Join a mower's front axle to its deck.

- Datum: the blade's vertical axis; distances run forward and to each side.
- Deck: a round wall of 240 mm radius turns out through a 5 mm radius into a flat rim, 1.5 mm steel, ending at 254 mm radius. The plate lies on the rim.
- Axle seats: two M5 screws each, 138 mm to each side, 332.5 and 357.5 mm forward.
- Front cover: two 4.8 mm screws from below, 100 mm to each side, 315 mm forward.
- Two spring anchors stand on top, 118 mm to each side, 218 to 244 mm forward. Each is pulled forward with 220 N, 21.5 mm above the plate.
- Crank arms swing 179 mm to each side; stay inside them.
- Weight on the axle: up to 275 N, 345 mm forward, when the rear is lifted; plus bumps.
- Wet grass and grit.
- 50,000 a year.

The plate is a cantilever from the deck's rim to the axle. I stamp it flat from 3 mm S235, so it needs no bends, then weld it to the rim and powder coat it with the deck. At the foremost point of the rim, 91 mm behind the axle, 275 N gives 25 N m. Across about 328 mm of width that is 51 MPa on average. It is more near the sides, where the rim curves away from the axle, but still leaves room for bumps.

The rear edge is an arc of 245.5 mm radius. It clears the deck's bend by 0.5 mm and overlaps the flat rim by 8.5 mm for the weld. Two ears reach 367 mm forward under the axle seats, while the middle stops at 335 mm, since only the cover screws need metal there. The sides end at most 166 mm out, 13 mm inside the crank arms. All six holes are 5.5 mm.

The model, in CadQuery:

```python
"""Front plate."""

from math import cos, radians, sin
import cadquery as cq


def polar(r, angle):
    return r * cos(radians(angle)), r * sin(radians(angle))


SIDES = (-1, 1)  # right, left
DECK_R = 240
RIM_R = 5
PLATE_T = 3
COVER_SCREWS = [(-100, -315), (100, -315)]
FRONT_R = 105
FRONT_Y = -300
MODULE, PINION_TEETH, RING_TEETH = 2, 14, 84
CRANK, CRANK_ANGLE = MODULE * (RING_TEETH - PINION_TEETH) / 2, 50
STUB_AT = polar(CRANK, CRANK_ANGLE)
FRONT_PIVOT = (FRONT_Y - STUB_AT[0], FRONT_R - STUB_AT[1])
AXLE_SEAT_X = 138
AXLE_SEAT_PITCH = 12.5

AXLE_SEAT_SCREWS = [(s * AXLE_SEAT_X, FRONT_PIVOT[0] + t * AXLE_SEAT_PITCH) for s in SIDES for t in SIDES]
PLATE_R = DECK_R + RIM_R + 0.5

# one half of the outline: x, y, corner radius
CORNERS = [(80, -335, 20), (115, -367, 8), (160, -367, 10), (166, -200, 3)]
arc_x, arc_y = polar(PLATE_R, -50)

plate = (
    cq.Workplane("XY")
    .moveTo(arc_x, arc_y)
    .threePointArc((0, -PLATE_R), (-arc_x, arc_y))
    .polyline(
        [(-x, y) for x, y, _ in CORNERS[::-1]] + [(x, y) for x, y, _ in CORNERS],
        includeCurrent=True,
    )
    .close()
    .extrude(PLATE_T)
)

for x, y, r in CORNERS:
    for s in SIDES:
        corner = cq.selectors.NearestToPointSelector((s * x, y, PLATE_T / 2))
        plate = plate.edges("|Z").edges(corner).fillet(r)

result = (
    plate.faces(">Z")
    .workplane(origin=(0, 0, 0))
    .pushPoints(COVER_SCREWS + AXLE_SEAT_SCREWS)
    .hole(5.5)
)
```
